The steel spray nozzle of a window washing drone leads the aircraft and may knock against glass. This part goes over its tip, so that steel never touches the pane and the spray slot isn't damaged.

- Nozzle: a hexagon 14 mm across flats and 5 high, then a round nose of 10.5 mm diameter that ends 12 mm above the hexagon's base.
- Spray: a flat fan of 15 degrees from a slot in the middle of the nose. It must not touch this part.
- A 14 mm hexagon socket must still pass over it, to change the nozzle.
- Load: light knocks in hover; constant spray.
- 100 a year, one per aircraft. It should be easy to see from the ground.

Nylon is softer than glass and tough enough for knocks, so I sinter a plain ring in PA12 and colour it red. A mould for a hundred a year would not pay.

The socket sets the outside: 13.8 mm passes through one of 14 mm across flats. The bore is 10.7 mm, which leaves 0.1 mm a side for adhesive on the nose. The wall between is 1.55 mm.

The ring stands on the hexagon and is 10 mm long, so it covers the 7 mm nose and reaches 3 mm past its tip. That is what meets the glass first. A fan of 15 degrees widens by only 0.4 mm on each side over those 3 mm, far inside the bore. The last 2 mm taper to 13 mm outside, which guides the socket on.

CAD program (FreeCAD, mm):

```python
"""Nozzle guard."""

import FreeCAD as App
import Part
from FreeCAD import Vector

GLUE_PLAY = 0.2
NOZZLE_L = 12
NOZZLE_HEX = 14
NOZZLE_HEX_L = 5
NOZZLE_NOSE_D = 10.5


def turned(profile):
    """Revolves (diameter, station) points about z."""
    points = [Vector(d / 2, 0, s) for d, s in profile]
    half = Part.Face(Part.makePolygon(points + points[:1]))
    return half.revolve(Vector(0, 0, 0), Vector(0, 0, 1), 360)


def bored(outside, d):
    """Closes an outer profile with a plain bore."""
    return [*outside, (d, outside[-1][1]), (d, outside[0][1])]


result = turned(bored([(NOZZLE_HEX - 0.2, NOZZLE_HEX_L), (NOZZLE_HEX - 0.2, NOZZLE_L + 1), (NOZZLE_HEX - 1, NOZZLE_L + 3)], NOZZLE_NOSE_D + GLUE_PLAY))
Part.show(result)
```
